The wire pulleys of our subsea saw have a rubber liner, held between a wheel and a removable cover. Design the cover.

Datum is the wheel's top face. The wheel backs the cover out to a radius of 205 mm; from there to 227 the liner presses up against it. The wheel's lower flange has a radius of 235, and the cover should guard the wire equally well. Six M6 screws come up through the wheel on a radius of 184 and stand 10 mm proud. The 30 mm spindle ends 6 mm above the datum. On it go a 46 mm washer, a locking washer and an M16 bolt head, 18 mm high together, which must clamp the cover.

It turns at 530 rpm in sea water. A jammed wire, pulling with 4 kN, wedges the groove open with up to 12.6 kN over a quarter of the rim. 48 a year.

Hub and rim ask for different thicknesses. At the hub, the washer must press on the cover and not on the spindle, so 7 mm is enough: it stands 1 mm above the spindle's end. At the rim the screws need thread, and the wedging force needs stiffness, so it is 20 mm thick. Between radii of 45 and 195 mm the top rises as a shallow cone. A flat 20 mm disc would weigh 1.8 kg more, and the bolt would stand 18 mm above the rim instead of 5.

The screws enter blind threads 12 mm deep from below, so none breaks the top. With the cover taken as rigid, the jammed wire puts about 6.5 kN on the worst screw; a stainless M6 of class 70 yields at about 9.

The rim's radius is 235 mm, like the wheel's, with a 12 mm round on top. A 6061-T6 blank is cut by plasma, and a router mills the cone. At 48 a year a casting pattern wouldn't pay.

CAD program (CadQuery, mm):

```python
"""Pulley cover."""

import math
import cadquery as cq

G18, G14, G38, G12 = 9.73, 13.16, 16.66, 20.96
PITCH = {6: 1, 8: 1.25, 10: 1.5, 12: 1.75, 16: 2, G18: 0.907, G14: 1.337, G38: 1.337, G12: 1.814}
TAP_DRILL = {6: 5, 8: 6.8, 10: 8.5, 12: 10.2, 16: 14, G18: 8.8, G14: 11.8, G38: 15.25, G12: 19}
COVER_THREAD = 12
EDGE_BREAK = 0.4  # at 45 degrees on cut edges, for hands, hoses and the powder coat
PULLEY_R = 235
SPOKES = 6
COVER_SCREW_R = 184
COVER_HUB = 7
COVER_H = 20
COVER = [(45, COVER_HUB, 60), (195, COVER_H, 150), (PULLEY_R, COVER_H, 12)]
JOURNAL_D = 30


def section(corners):
    """A lathe profile (r, z), ready to revolve about z; a third number rounds that corner."""
    points = [c[:2] for c in corners]
    profile = cq.Sketch().polygon(points + points[:1])
    for r, z, radius in (c for c in corners if len(c) == 3):
        profile = profile.vertices(cq.selectors.NearestToPointSelector((r, z, 0))).fillet(radius).reset()
    return profile


def tapped(places, d, depth):
    """A blind thread with its drilled run-out, upwards from each place."""
    thread = places.circle(d / 2).extrude(depth)
    drill = places.circle(TAP_DRILL[d] / 2).extrude(depth + math.ceil(3 * PITCH[d]))
    return thread.union(drill)


profile = section(
    [
        (JOURNAL_D / 2, 0),
        (JOURNAL_D / 2, COVER_HUB),
        *COVER,
        (PULLEY_R, EDGE_BREAK),
        (PULLEY_R - EDGE_BREAK, 0),
    ]
)
cover = cq.Workplane("XZ").placeSketch(profile).revolve(360, (0, 0, 0), (0, 1, 0))

for k in range(SPOKES):
    angle = math.radians(360 * k / SPOKES)
    screw = cq.Workplane("XY", origin=(COVER_SCREW_R * math.cos(angle), COVER_SCREW_R * math.sin(angle), 0))
    cover = cover.cut(tapped(screw, 6, COVER_THREAD))

result = cover
```
